Every finger of a robotic hand hinges on a housing that also holds its worm gear. Four a hand, 2,000 a year. Neighbouring fingers are 20 to 21.5 mm apart.

Origin on the hinge axis (along x); y to the back, z to the fingertip.

- Hinge: 2.96 mm pin. The finger's ears and bushes are 10.2 mm wide; it is driven 80° toward the palm, and a knock folds it to 82°, where its heel lands on the housing.
- Gear sector on the pin: rim 6 mm wide, 9.8 mm radius.
- Worm: along z at y 13.6, 11.2 mm across, z ±3.8. Its upper bush needs a 5 H7 seat from z 4.6. From below comes a motor flange with a 12.77 mm spigot, z -8 to -6, and M1.6 screws at ±5.75 mm both ways.
- Link pin: 2 mm, at y 2.8, z 11.8; link eye 3.8 mm wide. A separate plastic guard, 6.4 mm wide, hangs on the same pin astride the eye and roofs the teeth.
- Mount: 3 mm plate, front face y -5, top edge z -11.5; M2 screws at x ±4.5, z -14.3.
- Load: 10 N toward the back at z 83. Keep crumbs off the teeth.

Everything about the worm must line up, so the flange's seat, the worm room and the bush's seat are bored from below in one line. The housing is 14.5 mm wide, which leaves 0.85 mm of wall beside the 12.8 mm seat. Walls that thin with reamed seats call for milled 7075.

Outer ears, 10.5 mm apart, hold the hinge pin. A 3.8 mm wide tongue rises between them and hides the teeth from the palm side. The front wall of the 6.6 mm sector room is also the sector's home stop. Two horns above carry the link's pin inside the finger.

The mount is a rebate on a short tail. The fingertip load tips the housing about the tail's end: 10 N x 102 mm / 4.7 mm = 217 N, or about 110 N on each M2 screw, which is light. Behind the threads the tail tapers toward its end.

The part in CadQuery (millimetres):

```python
"""Knuckle housing."""

import math
import cadquery as cq

MODULE = 0.8
TEETH = 22
WORM_PITCH_D = 9.6  # lead angle 4.8 degrees; with the drag of its journals it locks down to a friction of 0.07
WHEEL_R = MODULE * TEETH / 2
WORM_Y = WHEEL_R + WORM_PITCH_D / 2
WORM_HALF = 3.8
WORM_BUSH = (4, 5, 2.6, 6.4, 0.8, 0.05)  # bore, seat, length, flange, its thickness and chamfer; the flange takes the thrust of opening
BUSH_SEAT_Z = WORM_HALF + WORM_BUSH[4]
DOG_Y = -2
SPIGOT_D = 12.8
SPIGOT_TOP = -6
FLANGE_SCREWS, FLANGE_THREAD = [(x, y) for x in (-5.75, 5.75) for y in (-5.75, 5.75)], 3.2
WIDTH = 14.5
FORK = 10.5
LEAD_IN, EAR_BEVEL = 0.3, 0.5
THUMB_BEVEL = 1  # for the thumb's variant only
HINGE_D = 3
DOWEL_D = 2
HOUSING_FRONT, HOUSING_BOTTOM, HOUSING_TOP, HOUSING_HUB_R = -5, -8, 7.4, 3.5
HOUSING_BACK, COLLAR_TOP, COLLAR_R = WORM_Y + WIDTH / 2, -2.5, 1.5  # square round the flange's screws, round above them
SHOULDER_Y = (3.3, 7.2)  # the flanks rise to the top, on which the open finger stands
ANCHOR = (2.8, 11.8)
ANCHOR_R = 2.1
HORNS = 10.1
MOUNT_Y, THUMB_MOUNT_Y, MOUNT_TOP, MOUNT_END, MOUNT_BACK = -2, 3, -11.5, -19, 6.1  # rebate for a 3 mm plate
MOUNT_HOLES, MOUNT_THREAD = [(-4.5, -14.3), (4.5, -14.3)], 3.7
THUMB_MOUNT_HOLES, MOUNT_DOWELS = [(-2.5, -14.8), (2.5, -14.8)], [(-5.2, -17), (5.2, -17)]  # for the thumb's variant only, where two dowels take the shear
CHIN, THUMB_CHIN = [(HOUSING_FRONT, -9), (-3.8, MOUNT_TOP)], [(HOUSING_FRONT, -5.5), (-3.1, -9), (-3.1, MOUNT_TOP)]
TONGUE_W, TONGUE_TOP, POCKET_BOTTOM, POCKET_BACK = 3.8, -3.5, -5.5, 4.2
LAND_Z, THUMB_STOP_Z, STOP_PLAY = -3.5, -4.2, 0.03  # end stops
WHEEL_ROOM, WHEEL_ROOM_Y, WHEEL_ROOM_Z, ROOM_CORNER, WORM_ROOM_D = 6.6, (DOG_Y - 0.05, 9.6), -10, 1.6, 12
FOLD = 82
HEEL_Z = 4.5
EYE_BORE = 2.03
PITCH = {1.6: 0.35, 2: 0.4, 3: 0.5}


def polar(r, degrees, centre=(0, 0)):
    return centre[0] + r * math.cos(math.radians(degrees)), centre[1] + r * math.sin(math.radians(degrees))


def swung(point, degrees):
    """A point of a sketch, turned about its origin."""
    (x, y), a = point, math.radians(degrees)
    return x * math.cos(a) - y * math.sin(a), x * math.sin(a) + y * math.cos(a)


def slab(centre, r, points, width):
    """A disc and a polygon in one outline of (y, z), extruded to a width centred on x = 0."""
    outline = cq.Sketch().push([centre]).circle(r).reset().polygon([*points, points[0]]).clean()
    return cq.Workplane("YZ", origin=(-width / 2, 0, 0)).placeSketch(outline).extrude(width)


def room(width, length, corner, at, height):
    """A block with rounded upright edges, standing on the point at."""
    return cq.Workplane("XY", origin=at).rect(width, length).extrude(height).edges("|Z").fillet(corner)


def tapped(d, mouths, depth):
    """Blind threads with the drilled holes under them."""
    threads = mouths.circle(d / 2).extrude(depth)
    return threads.union(mouths.circle((d - PITCH[d]) / 2).extrude(depth + 2 * PITCH[d]))


def turned(profile):
    """Revolves (diameter, z) points about z."""
    return cq.Workplane("XZ").polyline([(d / 2, z) for d, z in profile]).close().revolve(360, (0, 0, 0), (0, 1, 0))


def pin_hole(d, at, width):
    """A reamed hole along x through (y, z), with a lead-in at each end."""
    half = width / 2
    profile = [(0, half + 1), (d + 2 * LEAD_IN, half + 1), (d + 2 * LEAD_IN, half), (d, half - LEAD_IN)]
    return turned([*profile, *((u, -v) for u, v in profile[::-1])]).rotate((0, 0, 0), (0, 1, 0), 90).translate((0, *at))


def on_flank(edge, where):
    """Whether an edge lies on one of the housing's two flanks, with its middle where(y, z)."""
    middle = edge.Center()
    return abs(middle.x) > WIDTH / 2 - 0.01 and where(middle.y, middle.z)


def mount_holes(thumb):
    return THUMB_MOUNT_HOLES if thumb else MOUNT_HOLES


thumb = False  # True makes the thumb's variant, which is another part

mount, top = THUMB_MOUNT_Y if thumb else MOUNT_Y, ANCHOR[1] + ANCHOR_R
chin = THUMB_CHIN if thumb else CHIN
heel = [(MOUNT_BACK, MOUNT_END)] if thumb else [(mount + 2.5, MOUNT_END), (MOUNT_BACK, MOUNT_TOP)]
land = [swung((-2.3, HEEL_Z - STOP_PLAY), FOLD), (HOUSING_FRONT, LAND_Z)]  # the folded finger's heel lands here
side = [(mount, MOUNT_END), *heel, (MOUNT_BACK, HOUSING_BOTTOM), (HOUSING_BACK, HOUSING_BOTTOM), (HOUSING_BACK, HOUSING_TOP), (SHOULDER_Y[1], HOUSING_TOP),
        (SHOULDER_Y[0], HOUSING_HUB_R), (0, HOUSING_HUB_R), polar(HOUSING_HUB_R, 153), *land, *chin, (mount, MOUNT_TOP)]
part = slab((0, 0), HOUSING_HUB_R, side, WIDTH)
part = (
    part.edges()
    .filter(lambda e: on_flank(e, lambda y, z: y < MOUNT_BACK - 0.1 and z > MOUNT_TOP + 0.1))
    .chamfer(THUMB_BEVEL if thumb else EAR_BEVEL)
)
part = part.edges("|Z and >Y").fillet(COLLAR_R)
collar = cq.Sketch().push([(0, WIDTH / 2)]).rect(2 * WIDTH, WIDTH).reset().circle(WIDTH / 2, mode="s")
part = part.cut(cq.Workplane("XY", origin=(0, WORM_Y, COLLAR_TOP)).placeSketch(collar).extrude(WIDTH))

# Room for the inner ears
if thumb:
    part = part.cut(room(FORK, 20, 2.05, (0, MOUNT_BACK - 10, THUMB_STOP_Z), 20))
else:
    pocket = (
        cq.Sketch()
        .polygon([(-FORK / 2, POCKET_BOTTOM), (-TONGUE_W / 2, POCKET_BOTTOM), (-TONGUE_W / 2, TONGUE_TOP), (TONGUE_W / 2, TONGUE_TOP),
                  (TONGUE_W / 2, POCKET_BOTTOM), (FORK / 2, POCKET_BOTTOM), (FORK / 2, POCKET_BOTTOM + 20), (-FORK / 2, POCKET_BOTTOM + 20),
                  (-FORK / 2, POCKET_BOTTOM)])
        .vertices("<Y")
        .fillet(1.55)
    )
    part = part.cut(cq.Workplane("XZ", origin=(0, POCKET_BACK, 0)).placeSketch(pocket).extrude(12))
    horn = [(POCKET_BACK, 0), (SHOULDER_Y[1], 0), (WHEEL_ROOM_Y[1], HOUSING_TOP), polar(ANCHOR_R, 42, ANCHOR), polar(ANCHOR_R, 222, ANCHOR), (POCKET_BACK, HOUSING_TOP)]
    part = part.union(slab(ANCHOR, ANCHOR_R, horn, HORNS)).cut(pin_hole(DOWEL_D, ANCHOR, HORNS))

# Room for the sector, whose home stop is its front wall
part = part.cut(room(WHEEL_ROOM, WHEEL_ROOM_Y[1] - WHEEL_ROOM_Y[0], ROOM_CORNER, (0, sum(WHEEL_ROOM_Y) / 2, WHEEL_ROOM_Z), top + 1 - WHEEL_ROOM_Z))

# Seat of the motor flange (H7), worm room, seat of the upper bush (H7)
seat = WORM_BUSH[1]
worm_room = turned([(0, HOUSING_BOTTOM), (SPIGOT_D + 2 * LEAD_IN, HOUSING_BOTTOM), (SPIGOT_D, HOUSING_BOTTOM + LEAD_IN), (SPIGOT_D, SPIGOT_TOP + 0.1),
                    (WORM_ROOM_D, SPIGOT_TOP + 0.1), (WORM_ROOM_D, BUSH_SEAT_Z), (seat + 2 * LEAD_IN, BUSH_SEAT_Z), (seat, BUSH_SEAT_Z + LEAD_IN),
                    (seat, HOUSING_TOP), (0, HOUSING_TOP)])
part = part.cut(worm_room.translate((0, WORM_Y, 0)))
part = part.cut(pin_hole(HINGE_D, (0, 0), WIDTH))
part = part.cut(tapped(1.6, cq.Workplane("XY", origin=(0, WORM_Y, HOUSING_BOTTOM)).pushPoints(FLANGE_SCREWS), FLANGE_THREAD))
mount_face = cq.Workplane("ZX", origin=(0, mount, 0))
part = part.cut(tapped(2, mount_face.pushPoints([(z, x) for x, z in mount_holes(thumb)]), MOUNT_THREAD))
if thumb:
    dowels = mount_face.pushPoints([(z, x) for x, z in MOUNT_DOWELS])
    part = part.cut(dowels.circle(EYE_BORE / 2).extrude(MOUNT_THREAD))
    part = part.cut(dowels.circle(EYE_BORE / 2 + LEAD_IN).extrude(LEAD_IN, taper=45))

result = part
```
